Boards are clamped upright to this face of a router fixture; 3,000 a year. Datum: middle of its top edge, depths from its back.

- Size: 432 mm free width, 200 mm height. MDF strips up to 20.75 mm thick stand on the top edge, behind its front.
- Clamps: DIN 508 size 8 T-nuts, level and upright.
- Hung at ±181, 33.5 down, on pegs 10.8 wide with flats 8.8 apart, reaching 5 in. An 8 mm spring, 5 long, sits ahead of each. M6 screws, heads 12 × 4, seat at 14.
- Pins at ±163.5, 33.5 and 113.5 down: M12 × 1 collars, 7.95 noses, each kept by an M8 washer and a 16 mm circlip.
- M8 threads: ±143, 33.5 and 113.5 down; ±200, 188.5 down. M6: ±163.5, 68.5 down.
- Cams at 0 and ±146 project 3.3 into its back, to 51 down.
- Load 200 N; dust and chips.

The pegs and pins have to fit between the clamping slots, so the slots set the plan. Five level T-slots at 40 mm pitch leave 25 mm of solid metal between undercuts, and the pegs, pins and most threads lie in those rows.

The face is 423 × 200 × 21 mm, just thicker than the thickest strip. It is extruded in 6061-T6 with the level slots in the section, then sawn, milled and anodised. Four upright slots are milled from the top edge, where the cutter enters, and open at the foot so that chips fall out. All slots have an 8.1 mm mouth and a 15 mm undercut, and are 13 mm deep.

Pockets of 11.2 × 9 mm keep the pegs from turning. The lock screws' heads sink into 7 mm counterbores. Stepped bores guide the pins in 2.5 mm of 8 mm hole at the front. Three pockets 3.7 mm deep clear the cams. Angle ticks are engraved about the upper pins.

CAD program (CadQuery, mm):

```python
"""Clamping face."""

import cadquery as cq

SIDES = (-1, 1)
M6 = 6
M8 = 8
CLEAR_M6 = 6.6
PEG_D = 10.8
PEG_L = 9
PEG_POCKET, POCKET_DEPTH = (11.2, 9, 2), 5.5  # keeps the peg from turning
KEYHOLE_SLOT = 11
PEG_SAG = (KEYHOLE_SLOT - PEG_D) / 2  # the peg lies at the bottom of an 11 mm keyhole in the fixture's body, and the face rests on its upper flat
GRIP = 4
LOCK_SEAT = 14
PEG_SPRING_L = 5
PEG_SPRING_BORE, PEG_SPRING_DEPTH = 8.5, PEG_L - GRIP + PEG_SPRING_L
FACE_W, FACE_H, FACE_T, FACE_R = 423, 200, 21, 8
PAD_R, PAD_CHAMFER = 2, 0.8
MOUTH, UNDERCUT, SLOT_LIP, SLOT_DEPTH = 8.1, 15, 4.5, 13  # T-slots for DIN 508 size 8 nuts
SLOT_PITCH, SLOT_END = 40, -193
SLOT_Y = [-13.5 - i * SLOT_PITCH for i in range(5)]
SLOT_X = (-127, -81.5, 81.5, 127)
ROW_Y = [y - SLOT_PITCH / 2 for y in SLOT_Y]
CHUTE, CHUTE_Y = (16, 32, 5.5), -191  # chips fall out at the foot of each upright slot
REBATE_Y, REBATE_T = -183, 4
PINS = [(s * 163.5, y) for s in SIDES for y in (ROW_Y[0], ROW_Y[2])]
SCALES = PINS[::2]  # a fence swings about the upper pins
TICK_FROM, TICK_TO, TICK_W, TICK_DEPTH = 42, 51, 1.1, 0.5
TICK_ANGLES = range(-5, 45, 5)
FENCE_THREADS = [(x, y - 35) for x, y in SCALES]  # M6
JIG_THREADS = [(s * x, y) for s in SIDES for x, y in ((143, ROW_Y[0]), (143, ROW_Y[2]), (200, -188.5))]  # M8 x 1.25
LOCK_X = 181
LOCKS = [(s * LOCK_X, ROW_Y[0]) for s in SIDES]
LOCK_POCKETS = [(x, y - PEG_SAG) for x, y in LOCKS]
LOCK_BORE, THREAD_SINK = 13, 0.8  # for the lock screw's head, and over a thread's diameter
PIN_BORE = 8
PIN_GUIDE = 2.5
PIN_TAPPED = 17
PIN_THREAD = 12
PIN_PITCH = 1
CLIP_BORE = 16
CLIP_GROOVE = 16.8
CLIP_SLOT = 1.1
CLIP_EDGE = 1.2
SHIM_MAX = 1.8
CLIP_DEPTH = CLIP_EDGE + CLIP_SLOT + SHIM_MAX
CAM_X = (-146, 0, 146)
RELIEF, RELIEF_Y, RELIEF_DEPTH = (16.4, 53, 3.5), -28.5, 3.7  # in the face's back, which lifts off past the lobes at any angle


def slots(width, bottom, top):
    """All level and upright slots, at one width."""
    return (
        cq.Workplane(origin=(0, 0, bottom))
        .pushPoints([(0, y) for y in SLOT_Y])
        .rect(2 * FACE_W, width)
        .extrude(top - bottom)
        .pushPoints([(x, 0) for x in SLOT_X])
        .slot2D(-2 * SLOT_END + width, width, 90)
        .extrude(top - bottom)
    )


def face_pads():
    """What the mouths of the T-slots leave of the front."""
    return (
        cq.Workplane(origin=(0, -FACE_H / 2, under_lip))
        .box(FACE_W, FACE_H, SLOT_LIP, centered=(True, True, False))
        .cut(slots(MOUTH, under_lip, FACE_T))
        .edges("|Z")
        .filter(lambda e: e.Center().y > REBATE_Y)
        .fillet(PAD_R)
        .edges("|Z and <Y")
        .fillet(FACE_R)
        .faces(">Z")
        .edges()
        .chamfer(PAD_CHAMFER)
    )


def pockets(places, width, height, radius, depth):
    """Pockets with round corners, from the back."""
    return cq.Workplane().pushPoints(places).rect(width, height).extrude(depth).edges("|Z").fillet(radius)


def bores(places, d, depth, start=0):
    """Round bores, from the back."""
    return cq.Workplane(origin=(0, 0, start)).pushPoints(places).circle(d / 2).extrude(depth)


def scale_ticks():
    """The middle of each tick, with x along it."""
    return [cq.Location((x, y, 0), (0, 0, 1), s * a - 90) * cq.Location(((TICK_FROM + TICK_TO) / 2, 0, 0))
            for s, (x, y) in zip(SIDES, SCALES) for a in TICK_ANGLES]


floor, under_lip = FACE_T - SLOT_DEPTH, FACE_T - SLOT_LIP
face = (
    cq.Workplane(origin=(0, -FACE_H / 2, 0))
    .box(FACE_W, FACE_H, under_lip, centered=(True, True, False))
    .edges("|Z and <Y")
    .fillet(FACE_R)
    .edges("|Z and >Y")
    .fillet(PAD_R)
    .union(face_pads())
    .cut(slots(UNDERCUT, floor, under_lip))
    .cut(cq.Workplane(origin=(0, REBATE_Y - FACE_H / 2, 0)).box(2 * FACE_W, FACE_H, 2 * REBATE_T))
    .cut(pockets([(x, CHUTE_Y - CHUTE[1] / 2) for x in SLOT_X], *CHUTE, under_lip))
    .cut(pockets([(x, RELIEF_Y) for x in CAM_X], *RELIEF, RELIEF_DEPTH))
    .cut(pockets(LOCK_POCKETS, *PEG_POCKET, POCKET_DEPTH))
    .cut(bores(LOCKS, PEG_SPRING_BORE, PEG_SPRING_DEPTH))
)

for d, depth in (PIN_BORE, FACE_T), (PIN_THREAD - PIN_PITCH, FACE_T - PIN_GUIDE), (PIN_THREAD, PIN_TAPPED), (CLIP_BORE, CLIP_DEPTH):
    face = face.cut(bores(PINS, d, depth))
face = face.cut(bores(PINS, CLIP_GROOVE, CLIP_SLOT, CLIP_EDGE))

face = (
    face.copyWorkplane(cq.Workplane(origin=(0, 0, FACE_T)))
    .pushPoints(LOCKS)
    .cboreHole(CLEAR_M6, LOCK_BORE, FACE_T - LOCK_SEAT)
)
for d, places in (M8, JIG_THREADS), (M6, FENCE_THREADS):
    face = face.pushPoints(places).cskHole(d, d + THREAD_SINK, 90)

face = (
    face.pushPoints(scale_ticks())
    .slot2D(TICK_TO - TICK_FROM + TICK_W, TICK_W)
    .cutBlind(-TICK_DEPTH, taper=45)
)

result = face
```
